- The iron of a direct-driven wind generator: it leads the magnets' flux round the coils.
- Inside it turns a twelve-pole rotor, 83 mm across, which gives 0.54 mWb a pole over a 28 mm length. At 600 rpm the flux alternates at 60 Hz.
- Winding: 36 coil sides, evenly spaced, each of 72 wires 0.75 mm thick, with 0.2 mm film round them. The wires are fed in from the inside.
- Housing: an aluminium seat, 130 mm bore, 19 mm deep. The rest stands out and centres a second casting with a 130.2 mm bore.
- Four M6 screws pass along the outside on a 134 mm circle, at 45° to the first coil side.
- Torque: 27 N·m in braking, also when the housing is hot and has grown.
- 20,000 a year.

Flux that alternates at 60 Hz would heat solid iron, so the core is a 28 mm stack of 0.5 mm laminations, stamped and interlocked. At this volume the die pays for itself.

The bore is 84 mm, leaving a 0.5 mm gap. Between 36 slots stand parallel teeth 4.2 mm wide. Each slot has about 73 mm², and the copper fills 44% of it. Its mouth is 2.2 mm wide, enough to feed in 0.75 mm wires.

Behind the slots 5.7 mm of yoke remains. Half a pole's flux passes there: 0.27 mWb over 5.7 × 28 mm is 1.7 T, close to what this steel carries well.

The outside is ground to 130.09 mm for a press fit. A hot aluminium housing loosens it, so four shallow notches let the screws key the stack. They lie behind teeth, where they don't narrow the flux's path.

The part in CadQuery (millimetres):

```python
"""Stator core. Stack of 0.5 mm laminations, with a shallow notch for each cover screw"""

import math
import cadquery as cq

STACK = 28
STATOR_D = 130
STATOR_BORE = 84
SLOTS, TOOTH_W, SLOT_MOUTH, SLOT_START, SLOT_END = 36, 4.2, 2.2, 43, 56.5
STATOR_NOTCH_D = 6.6  # the cover screws key the stack's rim 1 mm deep, each behind a tooth, where they leave the yoke its full 5.7 mm
SLOT_R = SLOT_END * math.sin(math.pi / SLOTS) - TOOTH_W / 2
STATOR_PRESS = 0.09
COVER_SCREWS, COVER_PCD, COVER_SCREW_TURN = 4, 134, 45


def slot_outline(inset, start):
    """A round-bottomed slot between parallel teeth, along +x."""
    angle = math.pi / SLOTS
    half = (start * math.sin(angle) - TOOTH_W / 2 - inset) / math.cos(angle)
    radius = SLOT_R - inset
    x, y = SLOT_END - radius * math.sin(angle), radius * math.cos(angle)
    return (
        cq.Workplane("XY")
        .moveTo(x, y)
        .lineTo(start, half)
        .lineTo(start, -half)
        .lineTo(x, -y)
        .threePointArc((SLOT_END + radius, 0), (x, y))
        .close()
    )


stock = 0

slot = slot_outline(0, SLOT_START).extrude(STACK)
core = (
    cq.Workplane("XY")
    .circle((STATOR_D + STATOR_PRESS) / 2 + stock)
    .circle(STATOR_BORE / 2)
    .extrude(STACK)
    .polarArray(0, 0, 360, SLOTS)
    .eachpoint(slot.val(), combine="cut")
    .polarArray(STATOR_BORE / 2, 0, 360, SLOTS)
    .rect(4, SLOT_MOUTH)
    .cutBlind(STACK)
    .polarArray(COVER_PCD / 2, COVER_SCREW_TURN, 360, COVER_SCREWS)
    .circle(STATOR_NOTCH_D / 2)
    .cutBlind(STACK)
)

result = core
```
